Air leaves a compressor's head too hot for the rubber hose that follows, which is rated for 150 °C, and this pipe must cool it on the way. Take the crank's axis as origin at the rod's mid-plane, with x away from the cylinder, y toward the back of the case and z up. The pipe starts in an elbow at (-162, -23, -10), which opens toward -y, and ends in a hose nipple at (-13, -46, 84), which it enters toward +x. Both are 8 mm compression joints that take 11 mm of straight pipe. A fan's draught passes in front of the pump, between the crankcase at y = -48 and the case at y = -66. The pipe carries 8 bar and up to 180 l/min of free air, and the pump shakes 59 times a second. 100,000 pipes a year.

The two joints are only 178 mm apart, too little for cooling. The pipe therefore runs along the cylinder, turns back on itself, climbs into a coil above the cylinder head and goes on to the hose, about 1.67 m in all. Both long runs in front lie at y = -57 in the draught, about 5 mm from both crankcase and case. The coil has ten runs across the case, from x = -174 to -120, at z = 53 and 84 by turns. It stands where the motor's fan draws in that draught, and fresh air from the louvres.

Without the coil the pipe would be about 500 mm long, too short for full load. 180 l/min is 3.6 g/s of air, which gives up 3.6 W for each degree it cools. The short pipe's 0.012 m² outside sheds at best 1.2 W per degree, at 100 W/m²K, so the air keeps over 70% of its heat above the draught's. Pressed from 20 °C to 8 bar it reaches about 275 °C if the head sheds nothing, and in a draught of 30 °C it leaves the pipe at about 205 °C, 55 too hot for the hose; even air that enters at 200 °C leaves just above 150 °C. At 100 W/m²K about 1 m of pipe would only just bring 275 °C down to 150; at 70 W/m²K, in a weaker draught, it takes 1.5 m. With the coil, 1.65 m lies outside the joints. Its 0.041 m² sheds 2.9 W per degree at 70 W/m²K, and air at 275 °C leaves at about 140 °C, 10 below the hose's limit. A draught of 50 °C instead of 30 would use up those 10. The coil costs 0.23 kg of copper. It also warms the air that cools the motor: the pipe gives off up to about 600 W, against 250 for the short one.

So long a pipe, held only at its ends, would ring far lower. The pump's designer is therefore asked for two brackets of 2 mm steel strip, 12 wide, one under each upper head screw, at y = -26 and 26; these two screws grow from M5x25 to M5x30. The brackets hold the first four low runs of the coil from below, at z = 48.6. No free stretch is then longer than 480 mm, as in the short pipe. The last one is left that long so that it can give between the shaking pump and the hose, which is clamped to the case.

Copper conducts heat well and bends easily. The pipe is 8 mm across with a 1 mm wall; 8 bar loads it to only 0.8 x 3/1 = 2.4 MPa.

All 14 bends, three of 90 degrees, one of 35 and ten of 180, have a 16 mm radius, so one bending tool makes them. At least 30 mm of straight pipe lies between separate bends for the clamp. The coil is bent with its low runs 40 mm apart, which leaves the clamp room, and is then pressed together until they lie 12 apart. The first straight is 18 mm, which leaves 7 outside the elbow's socket. Outlet temperature, shaking, the motor's temperature and the pressing of the coil still need a test.

CAD program (CadQuery, mm):

```python
"""Delivery tube. A cooling loop in the draught of the pump's fan and a coil above the head, from the elbow to the hose."""

import cadquery as cq

PUMP_X = 197
PUMP_Z = 66
LINE_DEPTH = 46
LINE_D = 8
CLAMPS = [(224, 150), (274, 252)]  # hose, cord
DECK_FACE = 122
HEAD_TOP = 23
OUTLET = (11, -10)
PLATE = 2.8
GASKET = 1
MID_GASKET = 2
SQUEEZED = 0.85
INNER_PLATE = GASKET * SQUEEZED
OUTER_PLATE = INNER_PLATE + PLATE + MID_GASKET * SQUEEZED
HEAD_FACE = OUTER_PLATE + PLATE + GASKET * SQUEEZED
ELBOW_RISE, ELBOW_SOCKET = 8, 12
TUBE_START = cq.Vector(-DECK_FACE - HEAD_FACE - HEAD_TOP - ELBOW_RISE, -OUTLET[0] - ELBOW_SOCKET, OUTLET[1])
TUBE_BEND, TUBE_Y, LOOP_END, RISER_X = 16, -57, -23, -130  # whether the loop rings clear of the crank's 59 Hz is still to be tested
COIL_X, COIL_STEP, COIL_RUNS, COIL_HALF = -174, 6, 10, 36  # runs across the case, low and high by turns; two brackets hold the first four low ones
NIPPLE_SOCKET, FERRULE_LONG = 11, 24
TUBE_END = cq.Vector(CLAMPS[0][0] - PUMP_X - 5 - FERRULE_LONG - NIPPLE_SOCKET, -LINE_DEPTH, CLAMPS[0][1] - PUMP_Z)

low, high = TUBE_START.z, TUBE_START.z + 2 * TUBE_BEND
coil_low = TUBE_END.z - ((2 * TUBE_BEND) ** 2 - COIL_STEP ** 2) ** 0.5  # each half turn also takes a step along x

along = cq.Vector(1, 0, 0)
down = cq.Vector(0, -1, 0)
corner = cq.Vector(TUBE_START.x, TUBE_Y, low)
loop_low = cq.Vector(LOOP_END, TUBE_Y, low)
loop_high = cq.Vector(LOOP_END, TUBE_Y, high)
riser_foot = cq.Vector(RISER_X, TUBE_Y, high)
riser_head = cq.Vector(COIL_X, TUBE_Y, coil_low)
coil_end = cq.Vector(COIL_X + (COIL_RUNS - 1) * COIL_STEP, TUBE_END.y, TUBE_END.z)
up = (riser_head - riser_foot).normalized()

# each bend starts and ends one bend radius from its square corner; the riser slants, so the bend at its foot is shorter
foot = TUBE_BEND * (up + along).Length / (up - along).Length
bend_1 = (corner - down * TUBE_BEND, corner + along * TUBE_BEND)
bend_2 = (riser_foot + along * foot, riser_foot + up * foot)
bend_3 = (riser_head - up * TUBE_BEND, riser_head - down * TUBE_BEND)
bend_4 = (coil_end - down * TUBE_BEND, coil_end + along * TUBE_BEND)

# the coil's runs go back and forth, and a half turn joins each to the next
coil, start, heights = [], bend_3[1], (coil_low, TUBE_END.z)
for k in range(COIL_RUNS - 1):
    way = down * (-1) ** (k + 1)
    end, following = [cq.Vector(COIL_X + n * COIL_STEP, way.y * COIL_HALF, heights[n % 2]) for n in (k, k + 1)]
    coil += [cq.Edge.makeLine(start, end), cq.Edge.makeTangentArc(end, way, following)]
    start = following

path = cq.Wire.assembleEdges(
    [
        cq.Edge.makeLine(TUBE_START, bend_1[0]),
        cq.Edge.makeTangentArc(bend_1[0], down, bend_1[1]),
        cq.Edge.makeLine(bend_1[1], loop_low),
        cq.Edge.makeTangentArc(loop_low, along, loop_high),
        cq.Edge.makeLine(loop_high, bend_2[0]),
        cq.Edge.makeTangentArc(bend_2[0], along * -1, bend_2[1]),
        cq.Edge.makeLine(bend_2[1], bend_3[0]),
        cq.Edge.makeTangentArc(bend_3[0], up, bend_3[1]),
        *coil,
        cq.Edge.makeLine(start, bend_4[0]),
        cq.Edge.makeTangentArc(bend_4[0], down, bend_4[1]),
        cq.Edge.makeLine(bend_4[1], TUBE_END),
    ]
)

result = (
    cq.Workplane("XZ", origin=TUBE_START.toTuple())
    .circle(LINE_D / 2)
    .circle(LINE_D / 2 - 1)
    .sweep(path)
)
```
